- A tilting cradle turns on two of these, one at each end of its axis, by ±25°.
- One end is held in a plastic (PETG) tower: a reamed 8 mm through hole, 7.5 mm long, with a 0.4 mm lead-in, square to a flat face. It must not turn or work loose.
- The other end carries a 688 ball bearing (8 x 16 x 5 mm; inner ring 10.6 mm outside). The bearing's near face lies 2.5 mm from the tower's face.
- The bearing is pushed on by hand at assembly and must come off for service.
- Radial load up to 160 N at the middle of the bearing, in any direction.
- Used indoors. Number needed: 20 a year.

This is a stepped pin, turned from 303 stainless bar. The bearing's bore sets 8 mm, and the steel's strength is no issue: 160 N acts 5 mm from the tower, and 800 N·mm on the 8 mm shank gives about 16 MPa. The plastic is much nearer its limit. The shank bears on 5.8 mm between the chamfers, and without help from the collar the same load presses with up to 33 MPa near the hole's mouth. PETG yields at about 45 MPa, so it holds, but with only a third in hand.

The shank is 7 mm long, so it ends 0.5 mm short of the hole's far end. It is knurled to 8.08 mm, since a smooth press fit in plastic would creep loose.

A collar 2.5 mm thick seats on the tower and sets the bearing's place. Its 10.5 mm diameter stays within the inner ring, so it never rubs on the outer one.

The journal is 7.98 mm. The load doesn't travel round the inner ring, so a sliding fit is enough, and the bearing goes on by hand. It is 6 mm long for a 5 mm bearing, with a 0.8 mm chamfer to lead it in.

CAD program (build123d, mm):

```python
"""Pivot pin."""

from build123d import *

ON_FACE = (Align.CENTER, Align.CENTER, Align.MIN)
UNDER_FACE = (Align.CENTER, Align.CENTER, Align.MAX)
LEAD = 0.4  # half the chamfer on the pin's ends
BEARING_BORE = 8
BEARING_W = 5
PIN_IN, PIN_COLLAR_D, PIN_COLLAR_T, PIN_PRESS = 7, 10.5, 2.5, 0.08  # the shank is knurled
JOURNAL_D = BEARING_BORE - 0.02  # f7: the inner ring stands still under its load and slides on
PIN_JOURNAL = BEARING_W + 1

with BuildPart() as pin:
    Cylinder((BEARING_BORE + PIN_PRESS) / 2, PIN_IN, align=UNDER_FACE)
    Cylinder(PIN_COLLAR_D / 2, PIN_COLLAR_T, align=ON_FACE)
    Cylinder(JOURNAL_D / 2, PIN_COLLAR_T + PIN_JOURNAL, align=ON_FACE)
    ends = pin.edges().filter_by(GeomType.CIRCLE).sort_by(Axis.Z)
    chamfer([ends[0], ends[-1]], 2 * LEAD)

result = pin.part
```
